A robot's lifting arm has two upright steel sides, 4 mm thick with 94 mm between them, and a steel spine along the top. Seen from the side, the arm is about 150 mm deep. The 70 kg head at its end hangs 250 mm to one side, so the arm twists. Close it from below.

Measure along the arm from its pivot; the wrist is at 1,010 mm. From a bend at 260 mm the lower edge runs straight toward the wrist. Up to 280 mm the underside must stay open for the column and the lift, and beyond 910 mm for the cheeks of the wrist. Between 370 and 850 mm each side has three windows, 60 mm high and up to 190 mm long. A rubber strip 20 mm wide is bonded along the outside later. The shop cuts and welds plate; one per robot, 300 a year.

Two sides and a spine make an open channel, which is weak in twist. A plate along the bottom turns it into a closed box over most of its length.

The twist is 70 × 9.81 × 0.25 = 172 N m. In a box of roughly 94 × 150 mm with a 3 mm wall the shear is 172,000 / (2 × 94 × 150 × 3), about 2 MPa. Past the longest window each side carries 172,000 / (2 × 94) = 915 N, at worst all by bending the 70 mm strip below it: 915 × 95 / (4 × 70² / 6), about 27 MPa, where S235 yields at 235. Strength asks for almost nothing, so I choose 3 mm because it welds well to 4 mm sides.

The plate is 94 mm wide and fits between the sides. It is 580 mm long and lies from about 310 to 890 mm, inside both limits. As the lower edge is straight there, it needs no bend: a laser-cut rectangle of S235, with no holes, and flat for the rubber strip.

The model, in FreeCAD:

```python
"""Belly. Closes the arm from below, along its lower edge.

x runs from the bend in that edge, 260 mm from the arm's pivot, toward the wrist; z points into the arm."""

import FreeCAD as App
import Part
from FreeCAD import Vector

FRAME_HALF = 47
SPINE_T = 3
BELLY_RUN = (50, 630)  # along the lower edge, from its bend

belly = Part.makeBox(
    BELLY_RUN[1] - BELLY_RUN[0], 2 * FRAME_HALF, SPINE_T, Vector(BELLY_RUN[0], -FRAME_HALF, 0)
)

result = belly
Part.show(result)
```
